Front half of the upper side wall of a low factory vehicle. Sizes are from the vehicle's centre at floor level, x forward.

- Outer face at y ±415 and, at the end, 725 mm from the centre. It joins the rear half at x 0; a lid meets it at z 302.
- A scanner's view below z 182, forward of x 320, stays open.
- M8 screws hold it at x 141, z 122 on both sides.
- Wheels of 180 mm, centred at x 0, z 90, move 13 mm up and down and must stay reachable.
- Near side (-y): an isolator shaft at x 0, z 252, in a 28 mm collar that passes through the wall, with M4 screws 38 mm ahead of, behind and above it, and a 184 x 80 mm switch panel at x 233, z 245. Far side: a 72 mm stop-button cup at x 288, z 255.
- End: a camera face, 90 x 25 mm, at z 294; scanner lamps at z 198.
- Lights 20 mm high round both corners at z 277, from x 384 on the sides to y ±68 on the end.
- 300 a year, no press tools.

With no press tools, the wall is a strip of 2 mm DC01, laser cut flat with all its openings and then rolled. The shape has to suit the rolls: corners of 70 mm radius, with a 4 mm straight before the end arc.

The wall ends at z 182, and only back from x 182 does it come down to z 88, as an apron round the wheel. That keeps the scanner's view free and puts metal where the M8 screws are. The wheel arch has a 100 mm radius about z 97, about 4 mm over the tyre at its highest.

Each light window is 14 mm high, so a 20 mm strip laps it by 3 mm above and below. A 10 mm web crosses the window at the corner and carries it through the rolls. The camera's opening breaks the top edge, and the lid closes it.

CAD program (FreeCAD, mm):

```python
"""Front wall."""

import math
import FreeCAD as App
import Part
from FreeCAD import Vector

END_R, HALF_W, CORNER_R = 725, 415, 70
CORNER_FLAT = 4  # the rolls need a straight between corner and end arc
SKIN_T = 2
SLOT_Z1 = 182
RIM_Z = 302  # the formed lid meets the rolled wall here
ARCH_R, ARCH_Z = 100, 97
APRON_X, APRON_Z, APRON_SCREW = 182, 88, (141, 122)  # the upper wall comes down round the wheel arch
LIGHT_Z = 277
LIGHT_H = 20
LIGHT_X = 384
LIGHT_Y = 68
LIGHT_LAP, LIGHT_WEB = 3, 10  # the strip laps its window, and a web carries the window through the rolls
EYE = (90, 25)
EYE_Z = 294
STATUS, STATUS_Z = (26, 14), 198
STOP_AT = (-288, 255)
CUP_D = 72
ISOLATOR_AT = (0, 252)
RING_SCREW_R = 38
PANEL_AT = (233, 245)
PANEL = (184, 80, 1.5)
CLEAR = {3: 3.4, 4: 4.5, 5: 5.5, 6: 6.6, 8: 9, 10: 11, 12: 13.5}
SIDES = (-1, 1)  # near and far side
NEAR, FAR = Vector(0, -1, 0), Vector(0, 1, 0)
UP = Vector(0, 0, 1)


def polar(r, angle, z=0):
    return Vector(r * math.cos(math.radians(angle)), r * math.sin(math.radians(angle)), z)


END_ANGLE = math.degrees(math.asin((HALF_W - CORNER_R) / math.hypot(END_R - CORNER_R, CORNER_FLAT)) - math.atan(CORNER_FLAT / (END_R - CORNER_R)))
RING_SCREWS = [polar(RING_SCREW_R, a) for a in (0, 90, 180)]


def plan(inset=0.0):
    """The front half of the body's outline seen from above, so far inside the skin."""
    r = CORNER_R - inset
    arc_end = polar(END_R - inset, END_ANGLE)
    centre = polar(END_R - CORNER_R, END_ANGLE) + polar(CORNER_FLAT, END_ANGLE + 90)
    edges = [Part.Arc(Vector(arc_end.x, -arc_end.y, 0), Vector(END_R - inset, 0, 0), arc_end).toShape()]
    for b in SIDES:
        corner = [centre + polar(r, t) for t in (END_ANGLE, 45 + END_ANGLE / 2, 90)]
        corner = [Vector(p.x, b * p.y, 0) for p in corner]
        edges += [
            Part.LineSegment(Vector(arc_end.x, b * arc_end.y, 0), corner[0]).toShape(),
            Part.Arc(*corner).toShape(),
            Part.LineSegment(corner[2], Vector(0, b * (HALF_W - inset), 0)).toShape(),
        ]
    return edges


def band(outer, inner):
    """The front half of a strip that follows the skin."""
    edges = plan(outer) + plan(inner)
    for b in SIDES:
        edges.append(Part.LineSegment(Vector(0, b * (HALF_W - outer), 0), Vector(0, b * (HALF_W - inner), 0)).toShape())
    return Part.Face(Part.Wire(Part.sortEdges(edges)[0]))


LIGHT_ANGLE = math.degrees(math.asin((LIGHT_Y + LIGHT_H / 2) / END_R))


def light_window(height, web):
    """The room that a round-ended strip of this height takes round the front left corner."""
    x = LIGHT_X + LIGHT_H / 2
    z = LIGHT_Z - height / 2
    points = [
        Vector(x, HALF_W + 20, z),
        Vector(x, HALF_W - 40, z),
        polar(END_R - 40, LIGHT_ANGLE, z),
        polar(END_R + 20, LIGHT_ANGLE, z),
        Vector(END_R + 20, HALF_W + 20, z),
    ]
    window = Part.Face(Part.makePolygon(points + points[:1])).extrude(UP * height)
    window = window.multiFuse([
        Part.makeCylinder(height / 2, 30, Vector(x, HALF_W - 15, LIGHT_Z), FAR),
        Part.makeCylinder(height / 2, 30, polar(END_R - 15, LIGHT_ANGLE, LIGHT_Z), polar(1, LIGHT_ANGLE)),
    ]).removeSplitter()
    bridge = Part.makeBox(20, web, 2 * height, Vector(END_R - 10, CORNER_FLAT / 2 - web / 2, LIGHT_Z - height))
    return window.cut(bridge.rotated(Vector(0, 0, 0), UP, END_ANGLE))


def rounded_box(size, centre, depth, r):
    """A box about its centre, with the edges that run along its depth rounded."""
    box = Part.makeBox(size.x, size.y, size.z, centre - size * 0.5)
    return box.makeFillet(r, [e for e in box.Edges if abs(e.Length - depth) < 1e-6])


def slot(length, height, centre, depth):
    """A round-ended slot across the front, about its centre."""
    r = height / 2
    y = length / 2 - r
    x = centre.x - depth / 2
    z = centre.z
    edges = [
        Part.LineSegment(Vector(x, -y, z - r), Vector(x, y, z - r)).toShape(),
        Part.Arc(Vector(x, y, z - r), Vector(x, y + r, z), Vector(x, y, z + r)).toShape(),
        Part.LineSegment(Vector(x, y, z + r), Vector(x, -y, z + r)).toShape(),
        Part.Arc(Vector(x, -y, z + r), Vector(x, -y - r, z), Vector(x, -y, z - r)).toShape(),
    ]
    return Part.Face(Part.Wire(edges)).extrude(Vector(depth, 0, 0))


def upper_wall():
    sheet = band(0, SKIN_T).extrude(UP * (RIM_Z - APRON_Z))
    sheet.translate(UP * APRON_Z)
    sheet = sheet.cut(Part.makeBox(END_R, 2 * END_R, SLOT_Z1, Vector(APRON_X, -END_R, 0)))

    cuts = [
        Part.makeCylinder(5, 2 * END_R, Vector(APRON_SCREW[0], END_R, APRON_SCREW[1]), NEAR),
        Part.makeCylinder(ARCH_R, 2 * END_R, Vector(0, END_R, ARCH_Z), NEAR),
    ]
    window = light_window(LIGHT_H - 2 * LIGHT_LAP, LIGHT_WEB)
    cuts += [window, window.mirror(Vector(0, 0, 0), FAR)]
    cuts.append(Part.makeCylinder(CUP_D / 2, 10, Vector(-STOP_AT[0], HALF_W - 5, STOP_AT[1]), FAR))

    isolator = Vector(ISOLATOR_AT[0], -HALF_W + 5, ISOLATOR_AT[1])
    cuts.append(Part.makeCylinder(15, 10, isolator, NEAR))
    for p in RING_SCREWS:
        cuts.append(Part.makeCylinder(CLEAR[4] / 2, 10, isolator + Vector(p.x, 0, p.y), NEAR))

    # shows the scanner's status lamps
    cuts.append(rounded_box(Vector(16, *STATUS), Vector(END_R, 0, STATUS_Z), 16, 3))
    for c in cuts:
        sheet = sheet.cut(c)
    return sheet


sheet = upper_wall()
sheet = sheet.cut(slot(EYE[0] + 1, EYE[1] + 1, Vector(END_R, 0, EYE_Z), 16))
sheet = sheet.cut(rounded_box(Vector(PANEL[0] + 3, 16, PANEL[1] + 3), Vector(PANEL_AT[0], -HALF_W, PANEL_AT[1]), 16, 8))

result = sheet.removeSplitter()
Part.show(result)
```
